Gloved fingers tighten a vacuum pipe clamp with this piece, and no tool may be needed.

Heights are from its seat, radii from the bolt's axis.
- Runs on an M5 × 0.8 steel bolt, whose end rises to between 3.5 and 20 mm above the seat.
- Bears on a washer of 10 mm outside diameter.
- Beside it stands the clamp's arch: a cylinder of 26.75 mm radius, its axis at right angles to the bolt, 30.2 mm to the side and 13.2 mm below the seat. The nut must turn past it.
- Pipe fittings limit it to 17.5 mm radius.
- Finger torque up to 1 N·m, giving 1,000 N in the bolt.
- Up to 150 °C under load, in room air; must wear well against steel.
- Quantity: 50,000 a year.

Zinc is the usual choice for a small cast nut, but it creeps under load above about 95 °C. This one is die-cast in A380 and nickel-plated for wear.

The die parts in the plane of the wings, which are 3.5 mm thick there with 3° draft. The hub is cast solid; the hole is then drilled, countersunk at both ends and tapped.

The wings span 30 mm, inside the 17.5 mm radius. Their lower edge sweeps up in an arc from the foot of the hub and passes the arch with about 1.4 mm to spare. They are 21.8 mm high and 10.4 mm apart, so the bolt's end rises between them and stays below their tips. A shallow recess in each face gives the fingers a hold.

The hub is 9 mm high and tapers from 9.5 to 7.2 mm. It holds about ten threads, whose 65 mm² of flank carry 1,000 N at 15 MPa.

The model, in CadQuery:

```python
"""Wing nut."""

import cadquery as cq

THREAD_D = 5
HUB_D, HUB_TOP_D, HUB_H = 9.5, 7.2, 9
THREAD_MOUTH_D = 5.5
WING_SPAN, WING_GAP, WING_H, WING_T = 30, 10.4, 21.8, 3.5
WING_ROOT, WING_BELLY, WING_CROTCH = (3.9, 0.3), (12, 10), HUB_H - 0.2
WING_CORNER_R, WING_EDGE_R, WING_DRAFT = 1.2, 0.7, 3
RECESS_IN, RECESS_OUT, RECESS_LOW, RECESS_TOP = 7, 13.4, 10.5, 20
RECESS_BELLY = (12, 15)
RECESS_R, RECESS_DEPTH, RECESS_SLOPE = 2, 0.4, 45


def nut_casting():
    """The wings lie in the parting plane z = 0, the hub stands along y."""
    outline = (
        cq.Sketch()
        .arc(WING_ROOT, WING_BELLY, (WING_SPAN / 2, WING_H))
        .segment((WING_GAP / 2, WING_H))
        .segment((WING_GAP / 2, WING_CROTCH))
        .segment((0, WING_CROTCH))
        .segment((0, WING_ROOT[1]))
        .close()
        .assemble()
        .vertices("not <X")
        .fillet(WING_CORNER_R)
    )
    wing = (
        cq.Workplane("XY")
        .placeSketch(outline)
        .extrude(WING_T / 2, taper=WING_DRAFT)
        .faces(">Z")
        .edges("not <X")
        .fillet(WING_EDGE_R)
    )

    # Finger recess
    low, out = (RECESS_IN, RECESS_LOW), (RECESS_OUT, RECESS_TOP)
    recess = (
        cq.Sketch()
        .arc(low, RECESS_BELLY, out)
        .segment((RECESS_IN, RECESS_TOP))
        .close()
        .assemble()
        .vertices()
        .fillet(RECESS_R)
    )
    wing = wing.cut(
        cq.Workplane("XY", origin=(0, 0, WING_T / 2))
        .placeSketch(recess)
        .extrude(-RECESS_DEPTH, taper=RECESS_SLOPE)
    )
    wing = wing.union(wing.mirror("XY"))

    hub = (
        cq.Workplane("XY")
        .polyline([(0, 0), (HUB_D / 2, 0), (HUB_TOP_D / 2, HUB_H), (0, HUB_H)])
        .close()
        .revolve(360, (0, 0, 0), (0, 1, 0))
    )
    return hub.union(wing).union(wing.mirror("YZ"))


# Thread bore, countersunk at 90 degrees from both ends
mouth = (THREAD_MOUTH_D - THREAD_D) / 2
bore = (
    cq.Workplane("XY")
    .polyline(
        [
            (0, 0),
            (THREAD_MOUTH_D / 2, 0),
            (THREAD_D / 2, mouth),
            (THREAD_D / 2, HUB_H - mouth),
            (THREAD_MOUTH_D / 2, HUB_H),
            (0, HUB_H),
        ]
    )
    .close()
    .revolve(360, (0, 0, 0), (0, 1, 0))
)

result = nut_casting().cut(bore)
```
